The claw of a toy arm turns half a turn in this cover, which closes the wrist and comes off without tools. Heights are from the joint face, where the wrist's cup is 52 mm across. Four 2.5 mm pins rise 8.5 mm from the cup, 22.3 mm from the axis and 27° each side of two opposite latches. The latches are 7.6 mm wide and click over 2.4 mm bars, 21.2 mm out and 4 mm up. The claw's acetal journal, 7.8 mm across, needs a bearing from 26.5 to 32.5 mm; a gear turns directly below it, up to 20.4 mm across at 18 mm. Another wheel stands on edge inside, up to 15.4 mm high and 16 mm off the axis. The claw bears down on the top with up to 17 N and must turn back under a weak spring, which gives it 16 N mm at the half turn and 7 N mm at rest. Grease is allowed. 50,000 a year.

A weak return spring means friction decides this part. The claw rests on a raised ring only 0.9 mm wide round the bearing's mouth, at a mean radius of about 4.5 mm, so friction has a short lever. The pressure is still low: 17 N on 25 mm² is 0.7 MPa. The drag is not: at a greased friction of 0.1 to 0.15 it is 7.7 to 11.5 N mm, and the spring has only 7 N mm left near home, so a claw that grips with full force stops short. A smaller ring can't cure that: even at the bore's own radius of 4 mm the drag would reach 10.2 N mm. The spring's designer is therefore asked for one that gives the claw at least 15 N mm at rest, which leaves 3.5 N mm over the worst drag; with the present spring the need is missed. The price is a stiffer turn for the user, against 24 N mm or more at the half turn instead of 16. The sleeve has an 8 mm bore, 6 mm long, and acetal runs in it greased, so the dome itself can be ABS.

The outside widens from a narrow neck to 52 mm across at the rim, which clears the gear and the upright wheel. The wall at the rim is 1.8 mm.

Four bosses with 2.8 mm holes slide over the pins and take any sideways load, so the latches only hold the dome down. Each latch has a slot 8.2 mm wide with its bar across it.

The mould parts at the rim. Its core reaches up to the middle of the bars, which avoids side actions there. Two details are shaped so that they don't catch in the upper half. The two fine grooves down the neck run out through the top edge; if they stopped at 31 mm, they would end under a 0.36 mm ledge. The two ridges on the roof end in upright faces with 1° of draft, because rounded ends would overhang by about 0.2 mm. Solid ridges would be 4.4 mm thick, and the round knobs at their upper ends 4 mm, and would sink; both are hollowed from below to a wall of about 1.8 mm, or 1.2 mm under the shallow recess on top of each ridge.

The model, in FreeCAD:

```python
"""Dome, with the joint face at z = 26.5. The claw's acetal journal turns in its sleeve, and the claw bears on the narrow ring at the sleeve's top. Both take silicone grease."""

import math
import FreeCAD as App
import Part
from FreeCAD import Vector

WALL = 1.8
DRAFT, LEAST_DRAFT = 1, 0.6
SHUT_OFF, LEAST_SHUT_OFF = 4, 3  # the lean of an opening's edges, where the mould's halves shut on each other
PLAY = 0.2
SLIP = 0.1
BOSS_D = 4.6
NOTCH_AT = 45
CUP_R = 26
CUP_TOP = 26.5
LATCH_W = 7.6
LATCH_BARS = (21.5, 30.5)
LATCH_R = 21.2
LATCH_BAR_D = 2.4
DOWEL_D = 2.5
DOWEL_AT = (22.3, 27)
DOME_SHOULDER, DOME_NECK, DOME_TOP, DOME_LIP = 39, 47, 59, 2.4
JOURNAL_D, JOURNAL_END = 7.8, 53
X, Y, Z = Vector(1, 0, 0), Vector(0, 1, 0), Vector(0, 0, 1)
LEVEL = App.Placement()
FRONT = App.Placement(Vector(), App.Rotation(X, 90))  # sketch in x, z; height along -y


def tan(angle):
    return math.tan(math.radians(angle))


def outline(corners, inset=0.0):
    """A closed line through corners (x, y) or (x, y, radius), set in by inset."""
    spots = [Vector(c[0], c[1], 0) for c in corners]
    hand = math.copysign(1, sum(a.cross(b).z for a, b in zip(spots, spots[1:] + spots[:1])))
    turns = []
    for k, spot in enumerate(spots):
        come, go = (spot - spots[k - 1]).normalize(), (spots[(k + 1) % len(spots)] - spot).normalize()
        bend = math.atan2(come.cross(go).z, come.dot(go))
        spot = spot + Vector(-come.y - go.y, come.x + go.x, 0) * (hand * inset / (1 + come.dot(go)))
        radius = max(corners[k][2] - inset * hand * math.copysign(1, bend), 0.15) if len(corners[k]) > 2 and corners[k][2] else 0
        lead = radius * math.tan(abs(bend) / 2)
        crown = spot + (go - come).normalize() * (radius / math.cos(bend / 2) - radius) if radius else None
        turns.append((spot - come * lead, crown, spot + go * lead))
    edges = []
    for (start, crown, end), after in zip(turns, turns[1:] + turns[:1]):
        if crown is not None:
            edges.append(Part.Arc(start, crown, end).toShape())
        edges.append(Part.LineSegment(end, after[0]).toShape())
    return Part.Wire(edges)


def rect(x0, x1, y0, y1, radius=0):
    return [(x0, y0, radius), (x1, y0, radius), (x1, y1, radius), (x0, y1, radius)]


def turned(shape, *angles):
    """Copies of a shape, turned about the dome's axis."""
    return [shape.rotated(Vector(), Z, angle) for angle in angles]


def prism(corners, z0, z1, draft=DRAFT, on=LEVEL):
    """An outline drawn from z0 to z1, narrowing by the draft."""
    levels = [(z0, 0), (z1, abs(z1 - z0) * tan(draft))]
    wires = [outline(corners, inset).translated(Vector(0, 0, z)) for z, inset in levels]
    return Part.makeLoft(wires, True, True).transformed(on.toMatrix())


def wedge(x0, x1, half, z0, z1, leans):
    """A block about y = 0 that widens from z0 to z1, by one angle each at x0, at x1 and at its sides."""
    back, front, side = (abs(z1 - z0) * tan(lean) for lean in leans)
    ends = ((z0, rect(x0, x1, -half, half)), (z1, rect(x0 - back, x1 + front, -half - side, half + side)))
    return Part.makeLoft([outline(corners).translated(Vector(0, 0, z)) for z, corners in ends], True, True)


def lathe(profile, on=LEVEL):
    """A profile of (radius, height) or (radius, height, corner radius) turned about the placement's z axis."""
    face = Part.Face(outline(profile)).rotated(Vector(), X, 90)
    return face.revolve(Vector(), Z, 360).transformed(on.toMatrix())


def cone(d, z0, z1, draft=DRAFT, at=(0, 0), on=LEVEL):
    """A round of diameter d at z0, narrowing by the draft toward z1."""
    place = on * App.Placement(Vector(at[0], at[1], 0), App.Rotation())
    return lathe([(0, z0), (d / 2, z0), (d / 2 - abs(z1 - z0) * tan(draft), z1), (0, z1)], place)


DIAGONALS = [NOTCH_AT + 90 * k for k in range(4)]
LATCHES = DIAGONALS[::2]
RIDGES = DIAGONALS[1::2]
DOWELS = [a + side * DOWEL_AT[1] for a in LATCHES for side in (-1, 1)]


def under_latch_bars(z, bottom):
    """The openings through which the mould forms the lower halves of the two bars that the latches click on."""
    opening = wedge(LATCH_R - LATCH_BAR_D / 2, LATCH_R + LATCH_BAR_D / 2, LATCH_W / 2 + 0.4, z, bottom, (LEAST_SHUT_OFF, LEAST_SHUT_OFF, DRAFT))
    return turned(opening, *LATCHES)


def latch_bars(z):
    bar = cone(LATCH_BAR_D, -LATCH_W / 2 - 0.8, LATCH_W / 2 + 0.8, 0, (LATCH_R, z), FRONT)
    return turned(bar, *LATCHES)


def dome_slot():
    """The slot in the dome for a latch. Its back leans from the bar up to the roof."""
    return wedge(LATCH_R - LATCH_BAR_D / 2 - PLAY + (LATCH_BARS[1] - CUP_TOP) * tan(2 * SHUT_OFF), CUP_R + 1, LATCH_W / 2 + PLAY + 0.1, CUP_TOP, DOME_NECK, (2 * SHUT_OFF, 0, LEAST_DRAFT))


gap, lip, neck = LATCH_W / 2 + PLAY + 0.1, DOME_TOP - DOME_LIP, (JOURNAL_D + PLAY) / 2
at_latch = App.Placement(Vector(), App.Rotation(Z, NOTCH_AT))  # puts the seams of the round faces in a latch's slot
skin = lathe([(0, CUP_TOP), (CUP_R, CUP_TOP), (CUP_R - 0.4, DOME_SHOULDER + 0.5, 2.5), (11, DOME_NECK + 0.5, 2), (10, DOME_TOP - 0.3, 0.6), (neck + 1.1, DOME_TOP - 0.3), (neck + 0.9, DOME_TOP), (0, DOME_TOP)], at_latch)
room = lathe([(0, CUP_TOP), (CUP_R - WALL, CUP_TOP), (CUP_R - WALL - 0.35, DOME_SHOULDER - 0.6, 1), (9.3, DOME_NECK - 0.6, 2.5), (8.4, lip), (neck + 1.6, lip), (neck + 1.4, JOURNAL_END), (0, JOURNAL_END)], at_latch)
slope = math.degrees(math.atan2(DOME_NECK - DOME_SHOULDER, CUP_R - 11.4))
ridge_end = 23.7  # the reach of the two ridges on the roof, taken at the joint face; their end faces lean in from there by the draft
cheeks = []
for side in (-1, 1):
    cheek = prism(rect(19, 26, side * (gap + 0.8) - 0.9, side * (gap + 0.8) + 0.9), CUP_TOP, DOME_NECK, -LEAST_DRAFT)
    cheeks += turned(cheek, *LATCHES)

# the ridges on the roof and their knobs
along = App.Placement(Vector(11, 0, DOME_NECK + 0.2), App.Rotation(Y, 90 + slope))
knob_at = App.Placement(Vector(9.4, 0, 0), App.Rotation(Z, 180))
ridge = lathe([(0, -2), (2.9, -2), (2.8, 16), (0, 16)], along).common(prism(rect(0, ridge_end, -4, 4), CUP_TOP, DOME_TOP))
knob = lathe([(0, DOME_NECK - 1), (3.8, DOME_NECK - 1), (3.5, DOME_NECK + 4.4, 2), (0, DOME_NECK + 4.4)], knob_at)
groove = prism(rect(13.4, 17.6, -0.8, 0.8, 0.7), DOME_NECK + 3, DOME_SHOULDER, 0)
groove = groove.cut(lathe([(0, -4), (2.3, -4), (2.3, 14), (0, 14)], along)).cut(skin)
dome = skin.fuse(turned(ridge, *RIDGES))
dome = dome.fuse(turned(knob, *RIDGES))
dome = dome.cut(turned(groove, *RIDGES))

slit = prism([(9.6, DOME_TOP), (10.7, DOME_NECK + 0.3, 2), (19, DOME_NECK + 0.2 - 8 * tan(slope)), (19, DOME_TOP)], -0.35, 0.35, 0, FRONT)
dome = dome.cut(turned(slit, *LATCHES))  # runs out through the top edge, so that it draws

dowel_boss = cone(BOSS_D + 0.3, CUP_TOP + 1, DOME_NECK, -LEAST_DRAFT, (DOWEL_AT[0], 0))
dome = dome.cut(room.cut(cheeks + turned(dowel_boss, *DOWELS)))

# the hollows under the ridges and their knobs, which widen downward
hollow = prism([(-1.1, -1.1, 1), (4, -1.3), (4, 1.3), (-1.1, 1.1, 1)], -2, 16, 0, along)
hollow = hollow.common(prism(rect(0, ridge_end - WALL, -4, 4), CUP_TOP, DOME_TOP))
dome = dome.cut(turned(hollow, *RIDGES))
knob_hollow = lathe([(0, DOME_NECK - 4), (2.1, DOME_NECK - 4), (1.8, DOME_NECK + 2.6, 0.5), (0, DOME_NECK + 2.6)], knob_at)
dome = dome.cut(turned(knob_hollow, *RIDGES))

dome = dome.cut(cone(2 * neck, DOME_TOP, JOURNAL_END, LEAST_DRAFT))
dome = dome.cut(turned(cone(DOWEL_D + PLAY + SLIP, CUP_TOP, DOME_SHOULDER, LEAST_DRAFT, (DOWEL_AT[0], 0)), *DOWELS))
dome = dome.cut(turned(cone(1.8, DOME_SHOULDER, DOME_NECK, -DRAFT, (DOWEL_AT[0], 0)), *DOWELS))

dome = dome.cut(turned(dome_slot(), *LATCHES))
dome = dome.cut(under_latch_bars(LATCH_BARS[1], CUP_TOP - 1))
dome = dome.fuse(latch_bars(LATCH_BARS[1]))

result = dome.removeSplitter()
Part.show(result)
```
